Six fine wires come out of a hollow joint shaft and run under a small gearbox. They must be held up against its lower plate, clear of a sensor board beneath.
- Wires: three of 0.6 mm and three of 0.4 mm. They already carry their plugs, so they can't be threaded through a closed hole.
- Plate: 1.5 mm thick laminate, with two 1.6 mm holes 5 mm apart, in line with the wires.
- The sensor board's top lies 5.2 mm under the plate.
- The joint swings ±60° and tugs lightly at the wires.
- Dry inside, 18 a year.

Since the wires arrive with plugs on, the clip has to open sideways. I make it a small channel, 8 mm long, with a 0.5 mm slit along its underside. The 0.6 mm wires must be pressed through that slit and so stay in. The 0.4 mm ones pass freely, and rely on the thicker wires lying in their way.

The room inside is 2.2 × 1.4 mm. Two layers of three wires need at most 1.8 × 1.2 mm, so they lie loose enough to shift as the joint turns.

Walls of about 1 mm make the clip 4.4 mm wide and 3.4 mm high. That leaves 1.8 mm above the sensor board.

Two 1.2 mm pegs, 1.3 mm long, go into the plate's holes with room for glue and don't reach through. Printed PA12 needs no tool and no finish here.

The model, in CadQuery:

```python
"""Wire clip. Holds the six wires up under the lower plate, clear of the sensor board; they are laid in through the slit, and twist along the shaft's bore."""

import cadquery as cq

LEAD_IN = 0.4
PEG_D = 1.2
CLIP_L = 8
CLIP_W = 4.4
CLIP_H = 3.4
CLIP_ROOM = (2.2, 1.4)
CLIP_SLIT = 0.5
CLIP_PEGS = (-2.5, 2.5)
PEG_H = 1.3

middle = cq.Workplane("XY", origin=(0, 0, -CLIP_H / 2))

room = middle.box(CLIP_L, *CLIP_ROOM).edges("|X").fillet(LEAD_IN)
slit = middle.rect(CLIP_L, CLIP_SLIT).extrude(-CLIP_H)
pegs = (
    cq.Workplane("XY")
    .pushPoints([(x, 0) for x in CLIP_PEGS])
    .circle(PEG_D / 2)
    .extrude(PEG_H)
)

clip = (
    middle.box(CLIP_L, CLIP_W, CLIP_H)
    .edges("|X")
    .fillet(LEAD_IN)
    .cut(room)
    .cut(slit)
    .union(pegs)
)

result = clip
```
